The rotating column of a welding robot has a hand hole, through which a fitter reaches the cables inside. It needs a closure.

- The hole is about 77 × 37 mm, in the middle of a flat milled pad of 112 × 64 mm.
- Four M4 threads, 7.5 mm deep, lie at (±47, ±23) from the pad's centre.
- The closure stays within the pad's outline.
- It keeps out spatter and grinding dust, and takes a knock from a tool. There is no pressure behind it.
- It comes off with one hand tool, perhaps once a year.
- 600 a year are needed.

Hot spatter rules out a plastic lid, and a flat pad needs no formed edge. So this is a plain laser-cut plate of DC01 steel, tumbled to take off the burr and painted.

It measures 110 × 62 mm, 1 mm inside the pad all round, so a small offset of the screws does not show as an overhang. It overlaps the hole by about 16 mm at the ends and 12 mm at the sides, which leaves a broad metal face against dust.

At 2.5 mm thick, an M4 × 8 screw still has 5.5 mm of thread in the pad and ends before the thread does. The four 4.5 mm holes sit 8 mm from the edges, so the screw heads lie fully on the plate. The corners have a 7 mm radius.

The part in CadQuery (millimetres):

```python
"""Hatch cover."""

import cadquery as cq

CLEAR = {3: 3.4, 4: 4.5, 5: 5.5, 6: 6.6, 8: 9, 10: 11, 16: 18}
HATCH_L = 110
HATCH_W = 62
HATCH_SCREWS = (HATCH_L - 16, HATCH_W - 16)
THICKNESS = 2.5
CORNER_R = 7

result = (
    cq.Workplane("XY")
    .rect(HATCH_L, HATCH_W)
    .extrude(THICKNESS)
    .edges("|Z")
    .fillet(CORNER_R)
    .pushPoints([(x * HATCH_SCREWS[0] / 2, y * HATCH_SCREWS[1] / 2) for x in (-1, 1) for y in (-1, 1)])
    .circle(CLEAR[4] / 2)
    .cutThruAll()
)
```
